A toy footballer's hollow kicking leg needs its inward half, 20,000 times a year, to join the leg to the hip. Measured outward from the doll's middle plane, the outer half meets it at 33 mm along the shin and at 42 mm round the thigh; the hip shaft's flange lies against the thigh at 39 mm, with its lower edge 13.5 mm below the hip axis, a 15 mm hub on the axis, and holes for M3 studs 20 mm above it and 9 mm below it, 9 mm to each side. The studs stand on a 1 mm steel plate inside the thigh, which lies against this half at 42 mm. The sole's spigot is glued into the open ankle, which ends 199 mm below the axis. The gearbox reaches 11 mm out and, as the leg swings, comes down to 30 mm below the axis, measured along the leg, which is stopped with 3.4 N m.

The thigh must be cut away for the gearbox, yet pass 3.4 N m into the shaft. I mould this half in ABS with 2 mm walls, which thin to about 1.3 mm at the ledge's rounded edge, and close the cut with a 3 mm flat wall, from 39 to 42 mm out. It has a 15.3 mm hole for the hub and three of 3.4 mm for the studs. If the clamped joint slips, the top stud takes about 94 N, or 10 MPa on the 3 mm wall.

Below the flange a ledge closes the leg. It starts 24 mm below the axis and falls 14 degrees toward the other leg, which puts it 31 mm down where the gearbox begins.

The flat wall could hinge where it meets the ledge, so three gussets brace it, 1.1 mm thick at the toe and 1.8 mm at the wall. They end 1 mm under the flange and start where the gearbox stops. Six tabs inside the shin's seam reach 3 mm across and line up the outer half for gluing.

The model, in build123d:

```python
"""Kicking leg inner."""

import functools
import math
from bisect import bisect
from collections import namedtuple
from itertools import accumulate
from build123d import *

BASE_TOP = 46
HIP_Z = 256
LEG_X = 33                      # each leg's middle plane, and its seam
KICK_LIFT = 8                   # the kicking leg is so much shorter, and swings clear of the base
WALL = 2                        # of the moulded shells
DRAFT = 1.5
GLUE = 0.1
SEAM = 0.02                     # each half ends so far short of its seam plane
Form = namedtuple("Form", "rows pull mid step count relief", defaults=(7, 12, None))
SHIN = ((-210, 14, 52, -39.5, -0.5, 2.2), (-182, 14.5, 51.5, -39, -1, 2.2), (-160, 13, 53, -35, 5, 2.2), (-135, 11, 55, -29, 15, 2.1),
        (-108, 11, 55, -24, 22, 2.1), (-92, 9.5, 55.5, -22, 26, 2.1), (-72, 7, 55.5, -24, 28, 2))
KICKING_LEG = Form(tuple((z + KICK_LIFT, *rest) for z, *rest in SHIN)
                   + ((-42, 5, 58, -27, 29, 2.2), (-26, 4, 60.5, -28, 29, 2.2), (-3, 5, 61.5, -28, 28, 2.3), (19, 8, 59.5, -25, 25, 2.3),
                      (32, 14, 53, -19, 19, 2.3), (39, 20, 46, -12, 12, 2.2), (42, 27, 39, -5, 5, 2.2)), "x", LEG_X, 6)
THIGH_FACE, THIGH_WALL = 39, 3  # the flat inner wall of each thigh
KICKING_LEDGE = (-24, 14)
LEDGE_R = 3.5
LEG_TABS = (-150, -100, -55)    # locating tabs inside the seam
TAB_T, TAB_DEPTH, TAB_LAP, RIB_DRAFT = 1.1, 3, 3, 0.7
GUSSETS, GUSSET_T, GUSSET_TOP, GUSSET_TOE = (-12, -7, -2), 1.1, -14.5, 11
KICKING_STUDS = ((0, 20), (9, -9), (-9, -9))            # the third, behind the second
M3_CLEAR = 3.4
SOLE_Z = BASE_TOP - HIP_Z
SOLE_T = 3
DRIVE_HUB_HOLE = 15.3


def even(rows, step):
    """Rows at even steps, on curves that pass through the given ones and never overshoot them."""
    steps = [math.hypot(b[0] - a[0], max(abs(v - u) for u, v in zip(a[1:5], b[1:5]))) for a, b in zip(rows, rows[1:])]
    rates = [[(v - u) / h for u, v in zip(a, b)] for a, b, h in zip(rows, rows[1:], steps)]
    slopes = [rates[0], *([2 * p * q / (p + q) if p * q > 0 else 0 for p, q in zip(a, b)] for a, b in zip(rates, rates[1:])), rates[-1]]
    out, count = [], round(sum(steps) / step)
    for i in range(count + 1):
        s, k = i * sum(steps) / count, 0
        while k < len(steps) - 1 and s > steps[k]:
            s, k = s - steps[k], k + 1
        t, h = s / steps[k], steps[k]
        out.append(tuple((1 + 2 * t) * (1 - t) ** 2 * a + t * (1 - t) ** 2 * h * p + t * t * (3 - 2 * t) * b + t * t * (t - 1) * h * q
                         for a, b, p, q in zip(rows[k], rows[k + 1], slopes[k], slopes[k + 1])))
    return out


def ring(form, row):
    """Points round one section, evenly spaced on each side of the parting; both sides lean in from it by the draft."""
    z, x0, x1, y0, y1, fullness = row
    a0, a1, b0, b1 = (x0, x1, y0, y1) if form.pull == "y" else (y0, y1, x0, x1)
    points = []
    for side, high in ((1, b1 - form.mid), (-1, b0 - form.mid)):
        lean = math.tan(math.radians(DRAFT)) * abs(high)
        turns = [(1 - math.cos(k * math.pi / 200)) * math.pi / 2 for k in range(201)]
        rises = [abs(math.sin(t)) ** (2 / fullness) if 0 < k < 200 else 0 for k, t in enumerate(turns)]
        fine = [((a0 + a1) / 2 + side * ((a1 - a0) / 2 - lean * r) * math.copysign(abs(math.cos(t)) ** (2 / fullness), math.cos(t)), high * r) for t, r in zip(turns, rises)]
        run = [0, *accumulate(math.dist(p, q) for p, q in zip(fine, fine[1:]))]
        for k in range(form.count):
            i = bisect(run, s := run[-1] * k / form.count) - 1
            a, b = (p + (q - p) * (s - run[i]) / (run[i + 1] - run[i]) for p, q in zip(fine[i], fine[i + 1]))
            across, along = form.relief(a, z, side, b / high) if form.relief else (0, 0)
            a, b = a + across, b + along + form.mid
            points.append(Vector(a, b, z) if form.pull == "y" else Vector(b, a, z))
    return points


def section(form, points):
    """The closed outline through a ring of points: one curve on each side of the parting."""
    across, pull = (Vector(1, 0, 0), Vector(0, 1, 0))[::1 if form.pull == "y" else -1]
    edges = []
    for side, half in ((1, points[:form.count + 1]), (-1, points[form.count:] + points[:1])):
        ways = [(pull * way - across * math.tan(math.radians(DRAFT))) * side * (q - p).length for way, p, q in ((1, *half[:2]), (-1, *half[-2:]))]
        edges.append(Edge.make_spline(half, ways, parameters=list(range(len(half))), scale=False))
    return Wire(edges)


@functools.cache
def rings(form):
    return [ring(form, row) for row in even(form.rows, form.step)]


@functools.cache
def drawn_in(form, inset):
    """The form's rings, moved so far into it. A wall that is thicker than the rings' step bridges fine relief, as a rolling ball would."""
    outer, inner, reach = rings(form), [], 3 if inset > form.step else 1
    for i, points in enumerate(outer):
        near, moved = outer[max(i - reach, 0):i + reach + 1], []
        for j, p in enumerate(points):
            columns = [(j + k) % len(points) for k in range(-reach, reach + 1)]
            way = (near[-1][j] - near[0][j]).cross(points[columns[-1]] - points[columns[0]]).normalized() * (1 if form.pull == "y" else -1)
            gaps = [(gap.dot(way), gap.length) for gap in (row[k] - p for row in near[1:-1] for k in columns[1:-1])] if reach > 1 else []
            moved.append(p + way * max((along + math.sqrt(room) for along, far in gaps if (room := inset ** 2 - far ** 2 + along ** 2) > 0), default=inset))
        inner.append(moved)
    return inner


@functools.cache
def skin(form, inset=0.0, shut=False):
    """The solid of a form, or the room so far inside it. A shut room keeps that distance from both ends too."""
    rows = list(drawn_in(form, inset))
    levels = [sum(p.Z for p in rows[i]) / len(rows[i]) for i in (0, -1)]
    if shut:
        levels = [form.rows[0][0] + inset, form.rows[-1][0] - inset]
        heights = [sum(p.Z for p in points) / len(points) for points in rows]
        ends = [(k := min(max(bisect(heights, z), 1), len(rows) - 1), (z - heights[k - 1]) / (heights[k] - heights[k - 1])) for z in levels]
        first, last = ([p + (q - p) * t for p, q in zip(rows[k - 1], rows[k])] for k, t in ends)
        rows = [first, *rows[ends[0][0] + (ends[0][1] > 0.5):ends[1][0] - (ends[1][1] < 0.5)], last]
    for i in (0, -1):
        rows[i] = [Vector(p.X, p.Y, levels[i]) for p in rows[i]]
    return Solid.make_loft([section(form, points) for points in rows])


def block(x=(-300, 300), y=(-300, 300), z=(-300, 600)):
    return Solid.make_box(x[1] - x[0], y[1] - y[0], z[1] - z[0], Plane((x[0], y[0], z[0])))


def post(at, way, d, length, draft=0.0):
    """A round post or hole from a place along a way, which narrows by its draft."""
    plane, tip = Plane(at, z_dir=way), d / 2 - length * math.tan(math.radians(draft))
    return Solid.make_cone(d / 2, tip, length, plane) if draft else Solid.make_cylinder(d / 2, length, plane)


def beside(mid, side):
    """From a seam plane outward, on that side."""
    return sorted((mid + side * SEAM, mid + side * 100))


def blade(at, way, normal, thickness, length=60):
    """A slab with that thickness at a place, which thickens along a way by the draft of a rib."""
    plane, grow = Plane(at, x_dir=way, z_dir=Vector(way).cross(Vector(normal))), length * math.tan(math.radians(RIB_DRAFT))
    corners = [(0, -thickness / 2), (length, -thickness / 2 - grow), (length, thickness / 2 + grow), (0, thickness / 2)]
    return Solid.extrude(Face(Wire.make_polygon([plane.from_local_coords((u, v, -200)) for u, v in corners])), plane.z_dir * 400)


def seam_tabs(form, levels, side):
    """Ribs on the wall of the half on that side, which reach across the seam and locate the other half."""
    across, pull = (Vector(1, 0, 0), Vector(0, 1, 0))[::1 if form.pull == "y" else -1]
    tabs, deep = [], pull * side
    for z in levels:
        i = min(range(len(rings(form))), key=lambda k: abs(rings(form)[k][0].Z - z))
        for j, turn, inward in ((0, side, -across), (form.count, -side, across)):
            wall, clear = drawn_in(form, WALL / 2)[i], drawn_in(form, WALL + 2 * GLUE)[i][j]
            last = next(k for k in range(form.count) if (wall[j + k * turn] - clear).dot(inward) > TAB_DEPTH + 0.6)
            corners = [*(wall[j + k * turn] for k in range(last, 0, -1)), wall[j] + deep * 0.5, clear + deep * 0.5, clear - deep + inward * 0.05,
                       clear - deep * TAB_LAP + inward * 0.8, clear - deep * TAB_LAP + inward * TAB_DEPTH]
            web = Solid.extrude(Face(Wire.make_polygon([(p.X, p.Y, clear.Z - 2) for p in corners])), (0, 0, 4))
            tabs.append(web & blade(clear - deep * (TAB_LAP + 1), deep, (0, 0, 1), TAB_T))
    return tabs


def hip_notch(ledge, face, drop=0.0):
    """What is cut from the inside of a thigh: all inboard of face and above the sloping ledge."""
    level = lambda x: ledge[0] - drop - (THIGH_FACE - x) * math.tan(math.radians(ledge[1]))
    with BuildPart() as notch:
        with BuildSketch(Plane.XZ):
            with BuildLine():
                Polyline((-60, level(-60)), (face, level(face)), (face, 100), (-60, 100), close=True)
            make_face()
        extrude(amount=100, both=True)
    return notch.part


def leg_inner(form, ledge, lift):
    """The inner half, with the ledge and the flat wall that closes the top of the outer half."""
    with BuildPart() as wall:
        add(hip_notch(ledge, THIGH_FACE + THIGH_WALL, WALL))
        add([hip_notch(ledge, THIGH_FACE), block(x=(-300, LEG_X - SEAM))], mode=Mode.SUBTRACT)
        add(skin(form), mode=Mode.INTERSECT)
    with BuildPart() as half:
        add(block(x=beside(LEG_X, -1), z=(SOLE_Z + SOLE_T + lift, 100)) - hip_notch(ledge, THIGH_FACE))
        add(skin(form), mode=Mode.INTERSECT)
        top = half.faces().filter_by(GeomType.PLANE).sort_by(Axis.Z)[-1]
        fillet([e for e in top.edges() if e.geom_type != GeomType.LINE], LEDGE_R)
        add(skin(form, WALL) - hip_notch(ledge, THIGH_FACE + THIGH_WALL, WALL), mode=Mode.SUBTRACT)
        add(wall.part)
        add(seam_tabs(form, [z + lift for z in LEG_TABS], -1))
    return half.part


level = lambda x: KICKING_LEDGE[0] - WALL / 2 - (THIGH_FACE - x) * math.tan(math.radians(KICKING_LEDGE[1]))
with BuildPart() as gussets:
    with BuildSketch(Plane.XZ):
        with BuildLine():
            Polyline((THIGH_FACE + 1, level(THIGH_FACE + 1)), (THIGH_FACE + 1, GUSSET_TOP), (THIGH_FACE, GUSSET_TOP), (GUSSET_TOE, level(GUSSET_TOE)), close=True)
        make_face()
    extrude(amount=20, both=True)
with BuildPart() as half:
    add(leg_inner(KICKING_LEG, KICKING_LEDGE, KICK_LIFT))
    add([gussets.part & blade((GUSSET_TOE - 1, y, 0), (1, 0, 0), (0, 1, 0), GUSSET_T) for y in GUSSETS])
    add([post((THIGH_FACE - 1, y, z), (1, 0, 0), M3_CLEAR, THIGH_WALL + 2) for y, z in KICKING_STUDS], mode=Mode.SUBTRACT)
    add(post((THIGH_FACE - 1, 0, 0), (1, 0, 0), DRIVE_HUB_HOLE, THIGH_WALL + 2), mode=Mode.SUBTRACT)

result = half.part
```
